A thruster's propeller turns on a fixed 10 mm axle, and this part keeps it there.

Take z = 0 at the outer face of the last ceramic thrust washer (24 mm outside, 10 mm bore), positive outward. The axle ends at z = -0.3 mm and has an M5 thread 12.5 mm deep. The part must press the washer, and the sleeve behind it, firmly together. Around the washer turns the propeller's tail cone: its end face is at z = -0.8 mm, 29 mm outside with a 25.2 mm bore; end play lets it shift 0.2 mm either way. Flushing water leaves through that bore and must get out, while grit should not fall straight in.

Load: 140 N outward when the propeller pulls that way, at 1,500 rpm. Sea water to 300 m, 200 pieces a year.

The axle stops 0.3 mm short of the washer, so a flat face across the end clamps the ceramic stack before it can touch the axle. That face is the part's main job.

I make it 27 mm across. It overlaps the cone's 25.2 mm bore and shields it, while the 0.8 mm slit between the turning cone and the standing retainer lets the water out; outward thrust takes up the end play and still leaves 0.6 mm. Outside, a curve runs from the 27 mm rim to a 13 mm end and carries on the cone's line.

One central M5 countersunk screw holds it. At 9 mm thick the part swallows the whole head, and an M5 x 20 reaches 10.7 mm into the axle. The 140 N thrust adds only 11 MPa in the screw's core. Under that thrust the turning propeller also drags on the washer, and a right-hand one does so in the sense that undoes the screw, so I set it with medium threadlocker. I turn it from 316 bar with the clamping face outward, so that this face is turned flat and not left by the parting tool. The curve is cut behind the rim, and the part comes off at its 13 mm end. A second chucking, with the part resting on its flat face, countersinks that end; then I tumble and passivate it. 316 needs no coating that grit would wear, but sea water can pit it in the crevices under the flat face and the screw's head: rinse the thruster in fresh water after each dive, and look there whenever the screw is out.

The part in build123d (millimetres):

```python
"""Propeller retainer."""

from math import radians, tan
from typing import NamedTuple
from build123d import *

Z = Vector(0, 0, 1)
CLEAR = {3: 3.4, 4: 4.5, 5: 5.5, 6: 6.6, 8: 9, 10: 11}
HEAD = 2.24
POINT = tan(radians(31))  # height of a 118 degree drill's point over its radius


class Bore(NamedTuple):
    """A hole from the point at, along way. Tapped holes have a pitch; a blind one ends in the drill's point."""
    at: Vector
    way: Vector
    d: float
    depth: float
    pitch: float = 0
    blind: bool = False
    sink: float = 0
    seat: tuple = ()  # counterbore or spot face: diameter, depth

    @property
    def drill(self):
        return round(self.d - self.pitch, 1) if self.pitch else self.d

    @property
    def drilled(self):
        return self.depth + 2 * self.pitch * self.blind

    @property
    def mouth(self):
        """Where a screw's head bears."""
        return Plane(self.at + self.way * (self.seat[1] if self.seat else 0), z_dir=-self.way).location


def plain(at, way, d, depth, **more):
    return Bore(Vector(at), Vector(way).normalized(), d, depth, **more)


def clear(at, way, size, depth, sunk=False, **more):
    return plain(at, way, CLEAR[size], depth, sink=HEAD * size * sunk, **more)


def section(points):
    """The half section of a turned shape, from (radius, z) points."""
    return Plane.XZ * Face(Wire.make_polygon([(r, z, 0) for r, z in points]))


def cutters(holes):
    """The room that each hole takes."""
    for h in holes:
        r, top = h.d / 2, h.seat[1] if h.seat else 0
        points = [(0, -0.5)] + ([(h.seat[0] / 2, -0.5), (h.seat[0] / 2, top)] if h.seat else [(max(h.sink / 2, r), -0.5)])
        points += [(h.sink / 2, top), (r, top + h.sink / 2 - r)] if h.sink else [(r, top)] * bool(h.seat)
        if h.blind:
            points += [(r, h.depth)] + [(h.drill / 2, h.depth), (h.drill / 2, h.drilled)] * bool(h.pitch) + [(0, h.drilled + POINT * h.drill / 2)]
        else:
            points += [(r, h.depth + 0.5), (0, h.depth + 0.5)]
        yield Plane(h.at, z_dir=h.way).location * Solid.revolve(section(points), 360, Axis.Z)


RETAINER_T = 9
RETAINER_HOLES = [clear((0, 0, RETAINER_T), -Z, 5, RETAINER_T, sunk=True)]

with BuildPart() as retainer:
    with BuildSketch(Plane.XZ):
        with BuildLine():
            Polyline((6.5, RETAINER_T), (0, RETAINER_T), (0, 0), (13.5, 0), (13.5, 1))
            RadiusArc((13.5, 1), (6.5, RETAINER_T), -14)
        make_face()
    revolve(axis=Axis.Z)
    add(list(cutters(RETAINER_HOLES)), mode=Mode.SUBTRACT)

result = retainer.part
```
